Front housing of a small drone's tilting camera.

- Datum: the tilt axis in the head's middle plane; z forward along the line of sight, y up, x to the left.
- Pivots: fixed 3.2 mm pins on the tilt axis, from both sides, reaching in to x ±8.5. Their shoulders stand at x ±10.15.
- Camera: body 8.4 mm square, z 0.7 to 4.1; barrel 6.5 mm to z 6.7; lens 3.2 mm to z 7.5. It goes in from behind.
- Drive: a 1.6 mm link pin enters from the right at y 3.9, z −3.1, reaching x −8.7.
- A 0.3 mm spring wire enters from the left at the same y and z, reaching x 8.9.
- A back plate closes it at z −5, with 1.7 mm screws at (7.2, 4.7) and (−7.2, −4.7).
- The head turns 90°, and the lens must not touch the ground or a table.
- Volume: 100,000 a year.

I make it a cup, open at the back, so that camera and core both come out the same way. It is injection-moulded ABS with walls of about 1.1 mm. Outside it is 15 mm high and just under 20 mm wide at the axis, which leaves about 0.2 mm to each pin's shoulder.

The front face is dished 1.2 mm deep. The lens ends 1.5 mm behind the rim, so a flat surface touches the rim first. A ring inside, bored 6.65 mm, centres the 6.5 mm barrel, and the hole before the lens flares outward to keep clear of the picture.

The pivots, link pin and spring wire come from the sides, so a slide on each side cores their holes: 3.4 mm for the pivots, 1.8 mm for the link and 1 mm for the wire. Two bosses in opposite corners take the back's screws and leave the middle free for the camera.

The part in FreeCAD (millimetres):

```python
"""Camera shell."""

import math
import FreeCAD as App
import Part
from FreeCAD import Vector

TRIM = 7  # the drone's body leans forward by this angle while the head looks level; CRANK_START is measured in the body
WALL = 1.1
DRAFT = 0.7
BOSS_D, PILOT_D, PILOT_DEPTH = 3.6, 1.35, 4.6  # for 1.7 mm thread-forming screws
HEAD_W, HEAD_H, HEAD_FRONT, HEAD_BACK = 20, 15, 9, -5
TRUNNION_D = 3.2
CRANK_R = 5
CRANK_START = 45
LINK_PIN_D = 1.6
HEAD_SCREWS = [(7.2, 4.7), (-7.2, -4.7)]
TILT_TIP_X = 8.9
TILT_HOLE_D = 1


def tan(degrees):
    return math.tan(math.radians(degrees))


def outline(z, inset):
    """The head's rounded rectangle as a closed wire, moved inward by inset."""
    radius = max(3 - inset, 0.25)
    x, y = HEAD_W / 2 - inset - radius, HEAD_H / 2 - inset - radius
    runs = []
    for start, cx, cy in [(180, -x, -y), (270, x, -y), (0, x, y), (90, -x, y)]:
        angles = [math.radians(start + turn) for turn in (0, 45, 90)]
        runs.append([Vector(cx + radius * math.cos(a), cy + radius * math.sin(a), z) for a in angles])
    edges = []
    for run, following in zip(runs, runs[1:] + runs[:1]):
        edges.append(Part.Arc(*run).toShape())
        edges.append(Part.LineSegment(run[-1], following[0]).toShape())
    return Part.Wire(edges)


def ruled(wires):
    return Part.makeLoft(wires, True, True)


def prism(root, tip, inset):
    """The head's outline that has its size at the tip and grows toward the root."""
    return ruled([outline(root, inset - abs(tip - root) * tan(DRAFT)), outline(tip, inset)])


def post(x, y, root, tip, d, draft=DRAFT):
    """A round boss or core pin, d across at its tip."""
    length, way = abs(tip - root), math.copysign(1, tip - root)
    return Part.makeCone(d / 2 + length * tan(draft), d / 2, length, Vector(x, y, root), Vector(0, 0, way))


def pilot(x, y, mouth, way, depth=PILOT_DEPTH):
    """The cored hole for a screw, with its lead-in."""
    hole = post(x, y, mouth - 0.1 * way, mouth + depth * way, PILOT_D + 0.04 - 2 * depth * tan(0.55), 0.55)
    return hole.fuse(post(x, y, mouth - 0.1 * way, mouth + 0.3 * way, PILOT_D, 40))


CRANK_AT = (CRANK_R * math.sin(math.radians(CRANK_START + TRIM)), -CRANK_R * math.cos(math.radians(CRANK_START + TRIM)))


def head_cores():
    """Holes for the trunnions, the spring's tip on the left and the link's pin on the right; side cores form them."""
    left, right = Vector(1, 0, 0), Vector(-1, 0, 0)
    depth_x = HEAD_W / 2 - 1.6
    return [
        Part.makeCylinder((TRUNNION_D + 0.2) / 2, HEAD_W / 2, Vector(depth_x, 0, 0), left),
        Part.makeCylinder(TILT_HOLE_D / 2, HEAD_W / 2, Vector(TILT_TIP_X - 0.2, *CRANK_AT), left),
        Part.makeCylinder((TRUNNION_D + 0.2) / 2, HEAD_W / 2, Vector(-depth_x, 0, 0), right),
        Part.makeCylinder((LINK_PIN_D + 0.2) / 2, HEAD_W / 2, Vector(-depth_x, *CRANK_AT), right),
    ]


shell = prism(HEAD_BACK, HEAD_FRONT, 0.17)
shell = shell.makeFillet(1.2, [e for e in shell.Edges if e.CenterOfMass.z > HEAD_FRONT - 0.01])

recess = ruled([outline(HEAD_FRONT - 1.2, 3.2), outline(HEAD_FRONT + 0.2, 1.6)])
head_room = prism(HEAD_BACK - 1, HEAD_FRONT - 1.2 - WALL, 0.15 + WALL)
shell = shell.cut([recess, head_room])

bosses = [post(x, y, HEAD_FRONT - 1.8, HEAD_BACK, BOSS_D - 0.2) for x, y in HEAD_SCREWS]
ring = post(0, 0, HEAD_FRONT - 1.8, HEAD_FRONT - 4.4, 8.6)  # locates the lens barrel
ring = ring.cut(post(0, 0, HEAD_FRONT - 5, HEAD_FRONT - 1.2 - WALL, 6.65))
shell = shell.fuse(bosses + [ring]).removeSplitter()

window = post(0, 0, HEAD_FRONT, HEAD_FRONT - 2.4, 3.6, 14)
pilots = [pilot(x, y, HEAD_BACK, 1) for x, y in HEAD_SCREWS]
shell = shell.cut([window] + pilots)
shell = shell.cut(head_cores())

result = shell.removeSplitter()
Part.show(result)
```
